- A toy robot's helmet, which a child swings about the ears: down over the eyes, or back to clear them.
- Datum: centre of the ear axis; x along it, z up the head.
- Head to clear: radius about the axis 31 mm at x 0, 30 at x 9, 24 at x 18. The cheeks reach x ±27.4. Top of the visor: 21 mm above the axis, 19 in front. Eyes: 9 mm above the axis.
- Each cheek has a flat 21 mm seat at x ±27.55.
- Ear caps, fitted from the sides afterwards: 24 mm across, underside at x ±29.3, hollowed to x ±31 round an 8.1 mm journal. An O-ring (6 bore, 1.5 cord) on the cap's 6 mm peg at x ±28.5 needs 0.3 mm squeeze.
- Each cap has a 2.8 mm stop peg, 8 mm above the axis. Swing: 22° back to 14° forward of the peg.
- It stays where it is put.
- 200,000 a year.

Since it turns about the ears, the helmet is a shell of revolution about that axis. It is moulded in ABS, 1 mm thick, with an outside radius of 35.4 mm in the middle, which leaves over 3 mm to the head.

It spans 122°. Pushed back, its front edge stands about 27 mm above the axis, clear of the visor; pulled down, it drops to about 9 mm, level with the eyes. At less than half a turn the shell also draws straight off its core. Two slides form the ears.

Each ear is a ring 27.6 mm across with a 1.2 mm web between cheek and cap. Its inner face is at x 27.8, so the helmet drops over the cheeks before the caps go in. The 8.4 mm bore runs on the journal with 0.15 mm a side and squeezes the O-ring by the 0.3 mm asked. A 20° flare leads the ring in. A curved slot, 3.1 mm wide, takes the stop peg and ends the swing both ways. A low raised band stiffens the front edge.

The part in FreeCAD (millimetres):

```python
"""Helmet."""

import math
import FreeCAD as App
import Part
from FreeCAD import Vector

THIN_WALL = 1.0
PLAY = 0.15
CORD = 1.5
PEG_RING = 6
RING_SQUEEZE = 0.3
RING_GAP = CORD - RING_SQUEEZE
GLAND_D = PEG_RING + 2 * RING_GAP
HEAD_TILT = 5
HELMET_REST = 27
HELMET_SWING = 36
EAR_X, EAR_D, EAR_OUT, EAR_WEB = 27.8, 27.6, 32.2, 1.2  # the helmet's rings: inner face, diameter, outer face, web
EAR_HUB = 30.8
EAR_LEAD_L = 1
EAR_LEAD = 20
STOP_PEG_D = 2.8
STOP_PEG_R = 8
HELMET = ((0, 35.4), (9, 34.4), (18, 30.8), (23.5, 26.3), (27, 21), (28.6, 15.8), (29.1, 11))  # x, radius
HELMET_SPAN, HELMET_GROOVE = 122, (18.2, 30.7)

ORIGIN, X_AXIS = Vector(0, 0, 0), Vector(1, 0, 0)


def helmet_body(grow=0.0, span=360.0):
    """The helmet's solid of revolution about the ear axis, with its middle upward."""
    curve = Part.BSplineCurve()
    curve.interpolate([Vector(x, r, 0) for x, r in (*((-x, r) for x, r in reversed(HELMET[1:])), *HELMET)])
    edge, length = curve.toShape(), curve.length()
    points = []
    for k in range(17):
        u = curve.parameterAtDistance(length * k / 16, curve.FirstParameter)
        points.append(edge.valueAt(u) + Vector(0, 0, 1).cross(edge.tangentAt(u)) * grow)
    outline = Part.BSplineCurve()
    outline.interpolate(points)
    sides = Part.makePolygon([points[-1], Vector(points[-1].x, 6, 0), Vector(points[0].x, 6, 0), points[0]])
    face = Part.Face(Part.Wire([outline.toShape(), *sides.Edges]))
    return face.rotated(ORIGIN, X_AXIS, 90 - span / 2).revolve(ORIGIN, X_AXIS, span)


def beyond_ring_face(side):
    """The room outside the inner face of an ear ring, which leans for draft."""
    room = Part.makeBox(180, 180, 90, Vector(-90, -90, 0))
    normal = Vector(side, 0, math.tan(math.radians(0.6)))
    room.Placement = App.Placement(Vector(side * EAR_X, 0, 0), App.Rotation(Vector(0, 0, 1), normal))
    return room


def corner_arc(before, corner, after, radius):
    """The arc that rounds a corner of a profile."""
    u, v = (before - corner).normalize(), (after - corner).normalize()
    half = u.getAngle(v) / 2
    inward = (u + v).normalize()
    reach = radius / math.tan(half)
    middle = corner + inward * (radius / math.sin(half) - radius)
    return Part.Arc(corner + u * reach, middle, corner + v * reach)


def polar(radius, angle):
    """A point on the YZ plane, with the angle from +y toward +z."""
    return Vector(0, radius * math.cos(math.radians(angle)), radius * math.sin(math.radians(angle)))


lip, r = 3, EAR_D / 2
rim = helmet_body(0.35, lip).rotated(ORIGIN, X_AXIS, (HELMET_SPAN - lip) / 2)
rim = rim.common(Part.makeBox(54, 180, 280, Vector(-27, -90, -90)))
helmet = helmet_body(0, HELMET_SPAN).fuse(rim)

for x in (HELMET_GROOVE[0], -HELMET_GROOVE[0]):
    circle = Part.makeCircle(0.95, Vector(x, HELMET_GROOVE[1] + 0.7, 0))
    section = Part.Face(Part.Wire([circle])).rotated(ORIGIN, X_AXIS, 90)
    helmet = helmet.cut(section.revolve(ORIGIN, X_AXIS, 360))

cavity = helmet_body(-THIN_WALL)
for side in (1, -1):
    cavity = cavity.cut(beyond_ring_face(side))
cavity = cavity.fuse(Part.makeCylinder((EAR_D - 1) / 2, 80, Vector(-40, 0, 0), X_AXIS))
helmet = helmet.cut(cavity)

bore, flare = GLAND_D / 2, EAR_LEAD_L * math.tan(math.radians(EAR_LEAD))  # the mouth is wider than the free O-ring
points = [Vector(x, 0, z) for x, z in (
    (EAR_X - 1, bore), (EAR_HUB - EAR_LEAD_L, bore), (EAR_HUB, bore + flare), (EAR_HUB, bore + 1.1),
    (EAR_X + EAR_WEB, bore + 1.2), (EAR_X + EAR_WEB, r - 1.5),
    (EAR_OUT, r - 1.4), (EAR_OUT, r - 0.15), (EAR_X - 1, r))]
inner = corner_arc(*points[5:8], 0.55)
outer = corner_arc(*points[6:9], 0.55)
sides = Part.makePolygon([outer.EndPoint, points[8], *points[:6], inner.StartPoint])
section = Part.Wire([*sides.Edges, inner.toShape(),
                     Part.LineSegment(inner.EndPoint, outer.StartPoint).toShape(), outer.toShape()])
ear = Part.Face(section).revolve(ORIGIN, X_AXIS, 360)
ear = ear.common(beyond_ring_face(1))

# The ear cap's second peg runs in this slot, whose ends stop the helmet
rest, slack = 90 + HELMET_REST - HEAD_TILT, math.degrees((PLAY - 0.03) / STOP_PEG_R)
first, last = rest - HELMET_SWING + slack, rest - slack
middle = (first + last) / 2
half = STOP_PEG_D / 2 + PLAY
near, far = STOP_PEG_R - half, STOP_PEG_R + half
slot = Part.Wire([arc.toShape() for arc in (
    Part.Arc(polar(near, first), polar(near, middle), polar(near, last)),
    Part.Arc(polar(near, last), polar(STOP_PEG_R, last) + polar(half, last + 90), polar(far, last)),
    Part.Arc(polar(far, last), polar(far, middle), polar(far, first)),
    Part.Arc(polar(far, first), polar(STOP_PEG_R, first) + polar(half, first - 90), polar(near, first)))])
ear = ear.cut(Part.Face(slot).extrude(Vector(40, 0, 0)))

helmet = helmet.fuse([ear, ear.mirror(ORIGIN, X_AXIS)]).removeSplitter()

result = helmet
Part.show(result)
```
